On top of a carrier's control box, 900 x 470 mm outside with 2 mm walls, sits this frame, through which the electronics are reached and on which three lids seal. From the box's centre, the deck's rollers above leave gaps 209 mm wide at x 0 and ±317.5, and each unit lifts out through one of them; units lie within 75 mm of a gap's middle and within y ±221. Each lid is 202 mm long in x, squeezes a foam strip 10 mm wide and stands on six press-in standoffs that need 7.1 mm holes, 95 mm either side of the gap's middle at y 0 and ±200. Rain drips from the cargo overhead. 50 a year.

Each gap gets a hatch of its own, 156 x 450 mm, which passes the widest unit with 3 mm to spare at each side. Between the hatches 161 mm of sheet remain, so the frame stays flat and stiffens the box's long walls.

The space beside a hatch is tight: 2 mm of land, 10 mm of foam, then the standoffs, whose edges lie 1.4 mm farther out. That fixes the hatch's width from the outside, as the units do from the inside.

It also leaves the standoffs outside the foam but still over the box's inside. Threaded right through, they would let rain that creeps past a lid screw drip onto the electronics, unless all 18 screws got fresh thread sealant each time a lid is put back. So I choose standoffs that are closed at the foot, pressed in from below through the same 7.1 mm holes. They are 6 mm long, 2 in the sheet and 4 above it, with at least 3.2 mm of thread. I ask the lid's designer for screws M4 x 5 in place of M4 x 8: through the 2 mm lid they reach 3 mm into the thread, where the longer ones would need 6 and strike the bottom before they clamp.

I make it of 2 mm DC01, the same thickness as the walls it's welded to, and laser-cut it flat with its 18 standoff holes. At 920 x 490 mm it overhangs the walls by 10 mm all round. That gives a ledge to weld under and throws drips clear of the seam. Outer corners have a 10 mm radius, the hatches 6 mm.

The model, in CadQuery:

```python
"""Box rim."""

import cadquery as cq

CHAIN_PITCH = 15.875
CHAIN_SPAN = 20  # pitches from roller to roller
ROLLER_PITCH = CHAIN_SPAN * CHAIN_PITCH
BOX_L = 900
BOX_W = 470
BOX_T = 2
BOX_LIP = 10
HATCH_XS, HATCH_L, HATCH_W, HATCH_R = (-ROLLER_PITCH, 0, ROLLER_PITCH), 156, BOX_W - 20, 6  # three hatches in each box
LID_POST_D = 7.1  # standoffs closed at the foot: they stand outside the foam, over the box's inside
LID_HOLES = [(x, y) for x in (-95, 95) for y in (-200, 0, 200)]
LID_SCREWS = [(hatch + x, y) for hatch in HATCH_XS for x, y in LID_HOLES]


def plate(length, width, thickness, holes=(), corner=0):
    """A rectangle about the origin, with holes (diameter, points)."""
    sheet = cq.Workplane("XY").box(length, width, thickness, centered=(True, True, False))
    if corner:
        sheet = sheet.edges("|Z").fillet(corner)
    for d, points in holes:
        sheet = sheet.faces(">Z").workplane(origin=(0, 0, 0)).pushPoints(points).hole(d)
    return sheet


def make_box_rim():
    rim = plate(BOX_L + 2 * BOX_LIP, BOX_W + 2 * BOX_LIP, BOX_T, [(LID_POST_D, LID_SCREWS)], 10)
    hatches = (
        cq.Workplane("XY")
        .pushPoints([(x, 0) for x in HATCH_XS])
        .rect(HATCH_L, HATCH_W)
        .extrude(BOX_T)
        .edges("|Z")
        .fillet(HATCH_R)
    )
    return rim.cut(hatches)


result = make_box_rim()
```
